- Joins a driven spur gear in a robot's gear case to the long tube that turns its tool axis.
- Datum: the front face of the forward bearing; plus is toward the tube.
- Forward bearing: 20 × 37 × 9, from −9 to 0. Rear bearing: 20 × 42 × 12, from −47 to −35.
- The gear fills the space between them: 20 mm bore, 6 mm keyway, 54 teeth of module 2.
- Lip seal for a 25 mm shaft, from 2 to 8, fitted before the spindle goes in. The hollow gear round the spindle has a 28 mm bore as far as 95 and turns separately.
- The tube's splined sleeve begins at 98: 17 teeth, module 1, bore 15.5 mm with a 1.5 mm chamfer at its mouth. It lies up to 2 mm low and out of sight when the spindle goes in.
- Peak 42 N m, up to 1,540 rpm, 400 a year.

The bearings and gear share one 20.012 mm journal, 46 mm long, so it is ground in one pass and everything goes on from the rear against the shoulder at 0. A 6 mm key, 16 long, backs up the gear's press fit.

From there the spindle is 25 mm thick. That suits the seal's lip and leaves 1.5 mm inside the hollow gear. It steps down to 20 mm just before the sleeve. The edge of that step is a smooth taper from 22.5 to 25 mm, 3 mm long, which opens the seal's lip as the spindle is pushed through. A plain 0.5 mm chamfer would start at 24 mm, 1.5 mm too thick, and could cut the lip or fold it back.

The spline is 24 mm long. Ahead of it a 14.4 mm pilot with a 3.5 mm point finds the sleeve: point and sleeve chamfer together catch a tube up to 5 mm off the axis, and this one is off by 2.

Spline and seal track need a hard skin, so the spindle is turned and hobbed in 16MnCr5, then case hardened. The 14 mm neck at the spline bears 78 MPa in shear at peak.

The part in build123d (millimetres):

```python
"""J6 spindle, along z toward the tube. The brief's 0 is at z = -10 here."""

import math
from functools import cache
from typing import NamedTuple
from build123d import *

FOREARM_LENGTH = 1670
STOCK = 3
PRESS = 0.02
RING_FIT = 0.012
LEAD = 1  # lead-in of milled seats
PITCH = {3: 0.5, 4: 0.7, 5: 0.8, 6: 1, 8: 1.25, 10: 1.5, 12: 1.75, 16: 2, 20: 2.5}
DRILL_POINT, JIG_DRILL_POINT = 140, 118


class Holes(NamedTuple):
    way: str
    level: float
    points: list
    d: float
    depth: float
    kind: str = "drill"  # or "tap", "ream"
    blind: bool = False
    sink: tuple = (0, 0)  # counterbore or spot face: diameter, depth
    passage: float = 0  # the tapping drill goes on so far


class Seat(NamedTuple):
    way: str
    level: float
    at: tuple
    d: float
    depth: float
    hole: float = 0  # the one that is there before
    fit: bool = False  # H7
    lead_in: float = LEAD


class Facing(NamedTuple):
    way: str
    level: float
    at: tuple
    size: object  # a diameter, or two sides
    stock: float = 2 * STOCK
    hole: float = 0


class Pocket(NamedTuple):
    way: str
    level: float  # of its floor
    at: tuple
    size: tuple
    depth: float
    corner: float = 10


class Spigot(NamedTuple):
    way: str
    level: float  # of its end
    d: float
    length: float
    root: float = 2.286


class BackFacing(NamedTuple):
    """The back of a flange, cut round the tube behind it."""
    way: str
    level: float
    outer: float
    inner: float
    stock: float = 12


class Turned(NamedTuple):
    """Steps along z from start: (diameter, up to z). leads: the edges, as (diameter, z), that have a larger chamfer."""
    start: float
    outside: list
    inside: list = ()
    edge: float = 0.5
    leads: dict = {}


def pilot_drill(holes):
    """Diameter and depth of the drill that goes first."""
    if holes.kind == "tap":
        return round(holes.d - PITCH[holes.d] + 0.01, 1), holes.passage or holes.depth + 3 * PITCH[holes.d] * holes.blind
    if holes.kind == "ream":
        return round(holes.d) - (0.2 if holes.d < 13 else 0.5), holes.depth + 2 * holes.blind
    return holes.d, holes.depth


def polar(radius, angle, at=(0, 0)):
    return at[0] + radius * math.cos(math.radians(angle)), at[1] + radius * math.sin(math.radians(angle))


def corners(a, b, at=(0, 0)):
    return [(at[0] + i * a / 2, at[1] + j * b / 2) for i, j in ((1, 1), (-1, 1), (-1, -1), (1, -1))]


def spot(way, level, point=(0, 0)):
    k = "XYZ".index(way[-1])
    return Vector(*point[:k], level, *point[k:])


def normal(way):
    return spot(way, -1 if way[0] == "-" else 1)


def face_plane(way, level, point=(0, 0)):
    return Plane(spot(way, level, point), x_dir=spot(way, 0, (1, 0)), z_dir=normal(way))


def outline(points):
    """A face with these corners; a third number rounds the corner."""
    ends = []
    for before, here, after in zip([points[-1], *points], points, [*points[1:], points[0]]):
        p = Vector(*here[:2])
        if len(here) < 3:
            ends.append((p,))
            continue
        a, b = (Vector(*before[:2]) - p).normalized(), (Vector(*after[:2]) - p).normalized()
        half = math.radians(a.get_angle(b)) / 2
        leg = here[2] / math.tan(half)
        ends.append((p + a * leg, p + (a + b).normalized() * here[2] * (1 / math.sin(half) - 1), p + b * leg))
    edges = []
    for here, after in zip(ends, [*ends[1:], ends[0]]):
        if len(here) == 3:
            edges.append(Edge.make_three_point_arc(*here))
        if (here[-1] - after[0]).length > 1e-6:
            edges.append(Edge.make_line(here[-1], after[0]))
    face = Face(Wire(edges))
    return face if face.normal_at().Z > 0 else outline(points[::-1])


def oblong(a, b, radius, at=(0, 0)):
    return outline([(*p, radius) for p in corners(a, b, at)])


def prism(face, axis, start, end, taper=0, edge=0):
    """The face swept along an axis; edge rounds the far end."""
    plane = {"X": Plane.YZ, "Y": Plane.XZ, "Z": Plane.XY}[axis]
    face, run = face.moved(Location(spot(axis, start)) * plane.location), spot(axis, end - start)
    solid = Solid.extrude(face, run)
    if taper:
        walls = [f for f in solid.faces() if abs(f.normal_at().dot(run.normalized())) < 0.5]
        solid = solid.draft(walls, Plane(spot(axis, start), z_dir=run), taper)
    return solid.fillet(edge, solid.faces().sort_by(Axis((0, 0, 0), run))[-1].edges()) if edge else solid


def spun(axis, points, at=(0, 0)):
    """A body of revolution; points are (radius, level) or (radius, level, rounding), from the axis to the axis."""
    half = outline(points).moved(Plane.XZ.location)
    return Solid.revolve(half, 360, Axis.Z).moved(face_plane("+" + axis, 0, at).location)


def rod(axis, d, start, end, at=(0, 0), taper=0):
    return spun(axis, [(0, start), (d / 2, start), (d / 2 - abs(end - start) * math.tan(math.radians(taper)), end), (0, end)], at)


def rim(steps, start, edge, sign, leads=()):
    """The points (radius, z) of a stepped outside (sign 1) or inside (-1), with its edges broken."""
    points = []
    for k, (d, end) in enumerate(steps):
        r = d / 2
        for z, into, other in ((start, 1, k - 1), (end, -1, k + 1)):
            drop = sign * (r - steps[other][0] / 2) if 0 <= other < len(steps) else r
            cut = min(leads[d, z] if (d, z) in leads else edge, drop, r)
            points += [(r - sign * cut, z), (r, z + into * cut)][::into] if cut > 0 else [(r, z)]
        start = end
    return [p for p, q in zip(points, [*points[1:], None]) if q is None or math.dist(p, q) > 1e-6]


def half_section(piece):
    outer = rim(piece.outside, piece.start, piece.edge, 1, piece.leads)
    inner = rim(piece.inside or [(0, outer[-1][1])], piece.start, piece.edge, -1, piece.leads)
    return outline(outer + inner[::-1]).moved(Plane.XZ.location)


def cutters(feature, point=DRILL_POINT):
    """The metal that a feature takes away."""
    if isinstance(feature, Holes):
        d, depth = pilot_drill(feature)
        points = [(0, 0), (feature.sink[0] / 2, 0), (feature.sink[0] / 2, -feature.sink[1])] if feature.sink[1] else [(0, 0)]
        wide = depth if feature.kind == "ream" and point == JIG_DRILL_POINT else feature.depth  # in the jig a reamer goes to the bottom
        points += [(feature.d / 2, -feature.sink[1]), (feature.d / 2, -wide)]
        if depth > feature.depth:
            points += [(d / 2, -z) for z in sorted({wide, depth})]
        points += [(0, -depth - feature.blind * d / 2 / math.tan(math.radians(point / 2)))]
        tool = spun("Z", points)
        return [tool.moved(face_plane(feature.way, feature.level, p).location) for p in feature.points]
    if isinstance(feature, BackFacing):
        tool = Solid.revolve(outline(corners((feature.outer - feature.inner) / 2, feature.stock, ((feature.outer + feature.inner) / 4, -feature.stock / 2))).moved(Plane.XZ.location), 360, Axis.Z)
        return [tool.moved(face_plane(feature.way, feature.level).location)]
    if isinstance(feature, Spigot):
        r, out, foot = feature.d / 2, feature.d / 2 + 16, -feature.length
        tool = Solid.revolve(outline([(r - LEAD, 0), (r, -LEAD), (r, foot, feature.root), (out, foot), (out, 0)]).moved(Plane.XZ.location), 360, Axis.Z)
        return [tool.moved(face_plane(feature.way, feature.level).location)]
    if isinstance(feature, Pocket):
        tool = prism(oblong(*feature.size, feature.corner), "Z", 0, feature.depth)
    elif isinstance(feature, Seat):
        r = feature.d / 2
        tool = spun("Z", [(0, 0), *([(r + feature.lead_in, 0), (r, -feature.lead_in)] if feature.fit and feature.lead_in else [(r, 0)]), (r, -feature.depth), (0, -feature.depth)])
    elif isinstance(feature.size, tuple):
        tool = prism(outline(corners(*feature.size)), "Z", 0, feature.stock)
    else:
        tool = rod("Z", feature.size, 0, feature.stock)
    return [tool.moved(face_plane(feature.way, feature.level, feature.at).location)]


def machine(*features, point=DRILL_POINT):
    """Cuts the features from the part being built."""
    for kind in (Facing, BackFacing, Pocket, Spigot, Seat, Holes):
        for way in sorted({feature.way for feature in features if isinstance(feature, kind)}):
            add([tool for feature in features if isinstance(feature, kind) and feature.way == way for tool in cutters(feature, point)], mode=Mode.SUBTRACT)


CASE_REAR = -45
BACKLASH = 0.02
SPLINE_BACKLASH = 0.03
KEYS = {20: (6, 6, 16, 3.5, 2.8), 24: (8, 7, 20, 4, 3.3), 35: (10, 8, 56, 5, 3.3)}
INNER_SHAFT = 20


class Tube(NamedTuple):
    """A drawn tube with a splined sleeve welded to each end. It floats between two shoulders, and carries nothing but torque."""
    d: float
    bore: float
    sleeve: float
    teeth: int
    rear: float
    front: float


class Spur(NamedTuple):
    module: float
    teeth: int
    blank: Turned
    keyed: bool = True
    spline: int = 0  # teeth on the hub's end


SPLINE_MODULE = 1
SPLINE_LENGTH = 24
RUN_OUT = 11
NOSE = RUN_OUT + SPLINE_LENGTH
SPLINE_LEAD = 2.3
PILOT_NOSE = (14.4, 16, 3.5)
MIDDLE = Tube(44.45, 38.1, 50, 40, 50, FOREARM_LENGTH - 100)
INNER = Tube(28.575, 22.225, 34, 17, 87, FOREARM_LENGTH - 137)  # turns at 1540 rpm at most, and would whirl at 2250


def nose(tube, shoulder):
    """The steps from a shoulder: the hob's run-out, then the spline."""
    return [(SPLINE_MODULE * (tube.teeth - 3), shoulder + RUN_OUT), (SPLINE_MODULE * (tube.teeth + 2), shoulder + NOSE)]


def nose_lead(tube, shoulder):
    return {nose(tube, shoulder)[-1]: SPLINE_LEAD}


MIDDLE_BEARING_X = 14
INNER_SEAL_X = -8
J5_GEAR = Spur(2, 54, Turned(-19, [(112, -2), (60, MIDDLE_BEARING_X), (50 + RING_FIT, MIDDLE_BEARING_X + 23), (45, MIDDLE.rear), *nose(MIDDLE, MIDDLE.rear)],
                             [(37 - RING_FIT, -10), (33, INNER_SEAL_X + 6), (28, MIDDLE.rear + NOSE)], leads=nose_lead(MIDDLE, MIDDLE.rear)), False, MIDDLE.teeth)


def gap_flank(module, teeth, radius, backlash):
    """A point on the 20 degree involute, for a tooth gap that lies on the x axis."""
    involute = lambda angle: math.tan(angle) - angle
    pressure = math.radians(20)
    roll = math.acos(min(module * teeth / 2 * math.cos(pressure) / radius, 1))
    return polar(radius, math.degrees((math.pi / 2 + backlash) / teeth - involute(pressure) + involute(roll)))


def hob(module, teeth, start, end, backlash=BACKLASH):
    """Cuts teeth into the part being built; one lies on the x axis."""
    pitch = module * teeth / 2
    root, low = pitch - 1.25 * module, max(pitch * math.cos(math.radians(20)), pitch - module)
    flank = [gap_flank(module, teeth, r, backlash) for r in (root, low, pitch, pitch + 1.2 * module)]
    flank[0] = flank[0][0], min(flank[0][1], 0.48 * module)
    other = [(x, -y) for x, y in flank]
    gap = Face(Wire([Edge.make_line(other[0], flank[0]), Edge.make_line(*flank[:2]), Edge.make_three_point_arc(*flank[1:]), Edge.make_line(flank[3], other[3]),
                     Edge.make_three_point_arc(*other[:0:-1]), Edge.make_line(other[1], other[0])]))
    add([place * prism(gap, "Z", start, end) for place in PolarLocations(0, teeth, 180 / teeth).local_locations], mode=Mode.SUBTRACT)


def hob_spline(teeth, end):
    hob(SPLINE_MODULE, teeth, end - SPLINE_LENGTH, end, SPLINE_BACKLASH)


class Shaft(NamedTuple):
    blank: Turned
    keys: tuple  # the middle of each
    holes: tuple = ()
    spline: int = 0


def piloted(start, steps):
    """A shaft that ends in the inner tube's spline and pilot."""
    (d, length, point), shoulder = PILOT_NOSE, steps[-1][1]
    pilot = d, shoulder + NOSE + length
    return Turned(start, [*steps, *nose(INNER, shoulder), pilot], leads=nose_lead(INNER, shoulder) | {pilot: point})


JOURNAL = INNER_SHAFT + RING_FIT
J6_SPINDLE = Shaft(piloted(CASE_REAR - 11, [(JOURNAL, J5_GEAR.blank.inside[0][1]), (25, INNER.rear - 4), (20, INNER.rear)]),
                   (CASE_REAR + 12,), spline=INNER.teeth)


def key_body(shaft, z=0, tight=0):
    width, height, length, depth, _ = KEYS[shaft]
    return prism(oblong(width - tight, length, (width - tight) / 2, (0, z)), "X", shaft / 2 - depth, shaft / 2 - depth + height)


def keyed_shaft(shaft):
    with BuildPart() as part:
        revolve(half_section(shaft.blank), Axis.Z)
        add([key_body(INNER_SHAFT, z, PRESS) for z in shaft.keys], mode=Mode.SUBTRACT)
        if shaft.spline:
            hob_spline(shaft.spline, shaft.blank.outside[-2][1])
        if shaft.holes:
            machine(*shaft.holes)
    return part.part


SEAL_TAPER = 22.5, 3  # front diameter and length of the taper that opens the fitted seal's lip


@cache
def make_j6_spindle():
    (d, end), (front, length) = J6_SPINDLE.blank.outside[1], SEAL_TAPER
    cone = outline([(front / 2, end), (d - front / 2, end - 2 * length), (d - front / 2, end)])  # runs out past the 25 mm surface
    with BuildPart() as part:
        add(keyed_shaft(J6_SPINDLE))
        add(Solid.revolve(cone.moved(Plane.XZ.location), 360, Axis.Z), mode=Mode.SUBTRACT)
    return part.part


result = make_j6_spindle()
```
